One wall design serves both sides of a robot car's box body, 4,000 a year. It carries two gearmotors inside, whose tyres run 3 mm outside it. Datum: centre of the outer face, x along, y up.

- Axles at x = ±81, y = 0; shafts 5.4 mm.
- From each axle toward the middle: a 4 mm locating pip at 11.2 mm, two M3 screws at 20.3 mm and y = ±8.8 mm, and a 3 x 4 mm lug at 33.5 mm. Pip and lug stand proud of the gearbox face.
- A wheel pushes up with as much as 35 N, 16 mm outside the face.
- Flat deck and floor seat at y = ±20.5 mm. Their M3 screws need lasting threads at x = ±61.5 mm, 8 mm inside the face.
- End panels of 1.5 mm sheet slide on from both ends, with screws likewise at x = ±82.5 mm. Their outside is upright at x = ±104 mm for 21.5 mm, then slopes back, at 38 degrees to the horizontal, up to an overall height of 44.6 mm.

Threads cut in thin aluminium don't last, so the wall gets 4.2 mm holes for steel clinch nuts. They need flanges, which makes the wall a channel: 1.5 mm 5052-H32, laser-cut and folded twice, 41 mm high with flanges 13 mm deep. The nut holes sit midway between bend and edge. They are drilled in a jig after folding, so that bend scatter doesn't move them.

The gearbox locates by its pip in a 4.5 mm hole. The other holes only clear: 8 mm for the shaft, 3.6 mm for the screws, 6 mm for the lug. The pattern is mirrored about the middle, so one piece fits either side. Three more holes of 6, 4 and 8 mm lie along y = 0 near the middle, 24.5 mm apart.

The ends follow the end panels' slope with a 0.7 mm gap. That slant runs on through each bend as a ramp 3 mm high, which spreads an end panel folded slightly shut as it slides on.

CAD program (FreeCAD, mm):

```python
"""Side wall. Its outer face lies on z = 0, with x along the car and y up; the flanges run to +z."""

from math import radians, sin, sqrt, tan
import FreeCAD as App
import Part
from FreeCAD import Vector

LENGTH = 222
WHEEL_D = 60
AXLE_X = (LENGTH - WHEEL_D) / 2
BOX_L, BOX_W, BOX_H = 208, 132, 44
SHEET = 1.5
BEND_R = 1.5
CORNER_R = 1
DECK_SCREW_X, END_SCREW_X, SCREW_Y = 61.5, 82.5, 58
CLINCH_HOLE_D = 4.2
FACE_H, BEVEL = 21.5, 38
END_FIT = 0.3  # over each wall flange: two coats of powder and 0.18 of sliding play, which the screws take up
END_H = BOX_H + 2 * END_FIT
BEVEL_RISE = (END_H - FACE_H) / 2
BEVEL_RUN = BEVEL_RISE / tan(radians(BEVEL))
WALL_H = BOX_H - 2 * SHEET
WEB_H = WALL_H - 2 * (BEND_R + SHEET)
FLANGE_L, FLANGE_W = 175, 13  # inward flanges
NOSE_GAP, TIP_R = 0.7, 0.8  # between the wall's ends and the end panels, and at their corners
RAMP_X = BOX_L / 2 - (WEB_H - FACE_H) / 2 / tan(radians(BEVEL)) - (SHEET + NOSE_GAP) / sin(radians(BEVEL))
SIDE_HOLE_PITCH, SIDE_HOLE_DS = 24.5, (6, 4, 8)
LUG_HOLE_D = 6
SHAFT_HOLE_D, PIP_HOLE_D, FIX_HOLE_D = 8, 4.5, 3.6  # behind the wheel
FIX_X = 20.3
FIX_PITCH = 17.6
PIP_X = 11.2
LUG_X = 33.5


def box_outline(inset):
    """The box seen from the side, about its middle, inset from the end panels' outer skin."""
    x, z = BOX_L / 2 - inset, END_H / 2 - inset
    top = BOX_L / 2 - BEVEL_RUN - inset * tan(radians(BEVEL / 2))
    face = FACE_H / 2 - inset * tan(radians((90 - BEVEL) / 2))
    return [(x, -face), (x, face), (top, z), (-top, z), (-x, face), (-x, -face), (-top, -z), (top, -z)]


def wall_web():
    """The flat of the side wall between its bends, with its holes."""
    points = [Vector(x, y, 0) for x, y in box_outline(SHEET + NOSE_GAP)]
    web = Part.Face(Part.makePolygon(points + points[:1])).extrude(Vector(0, 0, SHEET))
    web = web.common(Part.makeBox(BOX_L, WEB_H, SHEET, Vector(-BOX_L / 2, -WEB_H / 2, 0)))
    end_x = BOX_L / 2 - SHEET - NOSE_GAP
    tips = [e for e in web.Edges
            if e.BoundBox.ZLength > SHEET / 2 and abs(abs(e.CenterOfMass.x) - end_x) < 0.01]
    web = web.makeFillet(TIP_R, tips)

    holes = [((k - 1) * SIDE_HOLE_PITCH, 0, d) for k, d in enumerate(SIDE_HOLE_DS)]
    for side in (-1, 1):
        for from_axle, d in ((0, SHAFT_HOLE_D), (PIP_X, PIP_HOLE_D), (LUG_X, LUG_HOLE_D)):
            holes.append((side * (AXLE_X - from_axle), 0, d))
        for y in (-FIX_PITCH / 2, FIX_PITCH / 2):  # TT gearmotor fixing
            holes.append((side * (AXLE_X - FIX_X), y, FIX_HOLE_D))
    return web.cut([Part.makeCylinder(d / 2, SHEET + 2, Vector(x, y, -1)) for x, y, d in holes])


def ramp_cut():
    """What the slant takes off one end of a bend: its square-cut edge winds from the web up to the flange."""
    outer = BEND_R + SHEET
    run = RAMP_X - FLANGE_L / 2
    inside, outside = [Part.makeHelix(4 * run, run, r, 0, True).Edges[0] for r in (BEND_R / 2, outer + 1)]
    edge = Part.makeRuledSurface(inside, outside)
    # the helix axis turns to +x, and its start to +y
    edge.Placement = App.Placement(Vector(FLANGE_L / 2, WEB_H / 2, outer), App.Rotation(Vector(1, 1, 1), 120))
    # a slight lean keeps the sides of the cut clear of the bend's flat faces
    return edge.extrude(Vector(2 * outer, 0.5, 0.5))


outer, ramp = BEND_R + SHEET, ramp_cut()

# one bend
y, c = WEB_H / 2, sqrt(0.5)
bend = Part.Face(Part.Wire([
    Part.LineSegment(Vector(0, y, 0), Vector(0, y, SHEET)).toShape(),
    Part.Arc(Vector(0, y, SHEET),
             Vector(0, y + BEND_R * c, outer - BEND_R * c),
             Vector(0, y + BEND_R, outer)).toShape(),
    Part.LineSegment(Vector(0, y + BEND_R, outer), Vector(0, y + outer, outer)).toShape(),
    Part.Arc(Vector(0, y + outer, outer),
             Vector(0, y + outer * c, outer - outer * c),
             Vector(0, y, 0)).toShape(),
])).extrude(Vector(RAMP_X, 0, 0))
bend = bend.cut(ramp)

# its flange
flange = Part.makeBox(FLANGE_L / 2, SHEET, FLANGE_W - outer, Vector(0, WALL_H / 2 - SHEET, outer))

half = bend.fuse(flange)
side = half.fuse(half.mirror(Vector(0, 0, 0), Vector(1, 0, 0))).removeSplitter()
wall = wall_web().fuse([side, side.mirror(Vector(0, 0, 0), Vector(0, 1, 0))]).removeSplitter()

corners = [e for e in wall.Edges
           if abs(e.CenterOfMass.z - FLANGE_W) < 0.01
           and abs(abs(e.CenterOfMass.x) - FLANGE_L / 2) < 0.01]
wall = wall.makeFillet(CORNER_R, corners)

wall = wall.cut([
    Part.makeCylinder(CLINCH_HOLE_D / 2, BOX_H, Vector(x, -BOX_H / 2, BOX_W / 2 - SCREW_Y), Vector(0, 1, 0))
    for x in (-END_SCREW_X, -DECK_SCREW_X, DECK_SCREW_X, END_SCREW_X)
])

result = wall
Part.show(result)
```
